- The ankle's spring in a passive prosthetic foot: clamped near the toe, pulled and pushed at its tail.
- Datum: axis of the hinge at the tail, x towards the toe, z up. The blade's top face lies at z = 0.7 mm.
- Toe end: two M8 bolts at x = 143.5, y = ±16, between a blade above and one below.
- The blade above curves up from x = 135. Unloaded, its underside is 2.7 mm over this blade at x = 75 and 14 mm at its tail, x = 22.5. The upward pull lays this blade on it: near x = 75 at 2.1 kN, and at its tail too at 6.3 kN.
- Tail: a holder of anodised aluminium sits under the blade, held by two M6 screws from above at x = 4.5, y = ±19. Its cheeks, 22 mm wide in all, stand up through the blade from x = -6 to 15.5, and its rear wall stands behind the tail, up to x = -6. Both rise from its seats with R 1.5, and they meet in R 3.2.
- Two bolt heads with 16 mm washers come down on the centre line near x = 31 and 51 under load.
- Load at the hinge: 2.1 kN up with 15 mm of travel, 1 kN down, in every step; 6.3 kN up once.
- Room: 58 mm wide.
- 10 a year, indoors.

Storing energy over 15 mm of travel asks for high strain at low mass, which means carbon epoxy. The parts list files it as phenolic laminate, but plain phenolic would break and must not be fitted.

The blade is flat, so plate can be cured to its 7.6 mm, 39 plies, and then only drilled and routed. The faces stay as cured, under a clear coat that keeps the carbon off the holder's aluminium.

A slot from the tail makes room for cheeks and bolt heads. It is 22.6 mm wide at the holder and narrows to 9 mm at x = 135. The prongs so grow from 15.7 to 22.5 mm towards the clamped end, where the 1 kN push bends them most. The 2.1 kN pull bends them most near x = 75, where they leave the blade above: 2.1 kN × 75 mm on 38.2 × 7.6 mm. This estimated peak of 430 MPa is 0.56% strain at 77 GPa; such laminates break from about 1.2%. The slot ends in R 3.5 corners.

Underneath, the prong ends have a 1.2 mm chamfer that clears the holder's root radius. The single 6.3 kN pull leaves hardly any margin at best. Near x = 75 it would give 1290 MPa, or 1.7% strain, and break the prongs, unless the tail of the blade above holds them down with at least 2.5 kN. No sum here shows that it does, so the blade needs a test at 6.3 kN before anyone walks on it.

The model, in CadQuery:

```python
"""Middle blade."""

import cadquery as cq

CLEAR = {4: 4.5, 5: 5.5, 6: 6.4, 8: 8.4}
MID_LENGTH, MID_WIDTH, MID_T, MID_TAIL, MID_TOP = 163, 54, 7.6, -5.5, 0.7
MID_NOSE, MID_UNDER = MID_TAIL + MID_LENGTH, MID_TOP - MID_T
MID_CORNER = 3
PRONG_CHAMFER, PRONG_RUN_OUT = 1.2, 1  # under the ends of the prongs; it clears the holder's root radius
FORK_MOUTH, FORK_ROOT_W, FORK_ROOT, FORK_ROOT_R = 22.6, 9, 135, 3.5
TAIL_SCREWS = [(4.5, -19), (4.5, 19)]
FOREFOOT_BOLTS = [(143.5, -16), (143.5, 16)]
HOLDER_REAR = -10.5
HOLDER_FRONT = 15.5


def symmetric(side):
    """An outline that is symmetric about the x axis, from the corners (x, y) of its left side, in order along it."""
    return [*((x, -y) for x, y in side), *side[::-1]]


def middle_blade_outline():
    half, mouth, c = MID_WIDTH / 2, FORK_MOUTH / 2, MID_CORNER
    return symmetric([(FORK_ROOT, FORK_ROOT_W / 2), (HOLDER_FRONT, mouth), (MID_TAIL + c, mouth), (MID_TAIL, mouth + c),
                      (MID_TAIL, half - c), (MID_TAIL + c, half), (MID_NOSE - c, half), (MID_NOSE, half - c)])


def prong_ends():
    """The room between and behind the prongs that the spring holder takes."""
    half, mouth, c = MID_WIDTH / 2, FORK_MOUTH / 2, MID_CORNER
    front, r = HOLDER_FRONT + 2 * PRONG_RUN_OUT, PRONG_RUN_OUT
    return (
        cq.Workplane("XY", origin=(0, 0, MID_UNDER))
        .moveTo(HOLDER_REAR, -half)
        .lineTo(MID_TAIL, -half)
        .lineTo(MID_TAIL, -mouth - c)
        .lineTo(MID_TAIL + c, -mouth)
        .lineTo(front - r, -mouth)
        .tangentArcPoint((r, r))
        .lineTo(front, mouth - r)
        .tangentArcPoint((-r, r))
        .lineTo(MID_TAIL + c, mouth)
        .lineTo(MID_TAIL, mouth + c)
        .lineTo(MID_TAIL, half)
        .lineTo(HOLDER_REAR, half)
        .close()
    )


fork_root = cq.selectors.BoxSelector(
    (FORK_ROOT - 1, -FORK_ROOT_W, MID_UNDER + 1), (FORK_ROOT + 1, FORK_ROOT_W, MID_TOP - 1)
)

blade = (
    cq.Workplane("XY", origin=(0, 0, MID_UNDER))
    .polyline(middle_blade_outline())
    .close()
    .extrude(MID_T)
    .edges(fork_root)
    .fillet(FORK_ROOT_R)
)
holes = (
    cq.Workplane("XY", origin=(0, 0, MID_UNDER))
    .pushPoints(TAIL_SCREWS)
    .circle(CLEAR[6] / 2)
    .extrude(MID_T)
    .pushPoints(FOREFOOT_BOLTS)
    .circle(CLEAR[8] / 2)
    .extrude(MID_T)
)
prong_chamfer = prong_ends().offset2D(PRONG_CHAMFER).extrude(PRONG_CHAMFER + PRONG_RUN_OUT / 2, taper=45)

result = blade.cut(holes).cut(prong_chamfer)
```
